- Turns the mains into pulsed DC at the input of an 800 W supply, for 100 to 240 V.
- Worst current: 9 A rms at 100 V. Worst peak voltage: about 375 V at 240 V + 10%, plus surges.
- It is clamped to a vertical heat sink, over a 0.3 mm insulating pad, by one M3 screw with a 7 mm spring washer. The screw's axis is 21.2 mm above the board.
- Board holes: four, 1.6 mm wide, in a line 2.8 mm from the sink's face. Seen along the sink from the screw's axis they lie at +12.5, +2.5, −5 and −12.5 mm. Board thickness 1.6 mm.
- The pad reaches from 2.5 to 30.5 mm above the board. It ends 17 mm from the screw on one side; on the other the next device begins at 18 mm.
- Air up to 65 °C. One per supply, 100,000 a year.

At 9 A rms the mean current is 0.9 × 9 = 8.1 A, through two diodes at about 0.9 V each: some 15 W. That heat has to leave through a broad flat face, so I choose a bought single-in-line bridge in epoxy, rated 25 A and 600 V. The current rating is generous to keep the drop low, and 600 V leaves over 200 V above the mains peak.

The body is 30 mm wide, 20 mm high and 5 mm thick. It reaches 15 mm to each side of the screw, inside both limits, and from 10.2 to 30.2 mm above the board, so its whole back lies on the pad.

The 3.5 mm hole lets the M3 screw press it flat without forcing its leads sideways. Half the thickness plus the pad makes 2.8 mm, which puts the leads straight over their holes with no bend. They are 1.3 mm thick and end 1.4 mm below the board for soldering. The 10 mm step between the first two sets the part's direction.

CAD program (CadQuery, mm):

```python
"""Bridge rectifier. A flat power package; below and above: its body's reach from the screw hole."""

import cadquery as cq

BOARD_T = 1.6
SINK_LIFT = 2.5
SINK_H = 27
FINS = 6
FIN = 1.2
FIN_PITCH = (SINK_H - FIN) / (FINS - 1)
DEVICE_Z = SINK_LIFT + FIN / 2 + 3.5 * FIN_PITCH
DEVICE_T = 5
LEAD = 1.3
LEAD_OUT = 1.4
LEADS = [(0, 12.5), (0, 2.5), (0, -5), (0, -12.5)]


def leads(top):
    """A part's leads, from `top` down through the board."""
    return (
        cq.Workplane("XY", origin=(0, 0, top))
        .pushPoints(LEADS)
        .circle(LEAD / 2)
        .extrude(-(top + BOARD_T + LEAD_OUT))
    )


wide = 30
below = 11
above = 9

screw_hole = (
    cq.Workplane("YZ", origin=(0, 0, DEVICE_Z))
    .circle(1.75)
    .extrude(DEVICE_T / 2, both=True)
)

device = (
    cq.Workplane("XY", origin=(0, 0, DEVICE_Z - below))
    .box(DEVICE_T, wide, below + above, centered=(True, True, False))
    .cut(screw_hole)
    .union(leads(DEVICE_Z - below))
)

result = device
```
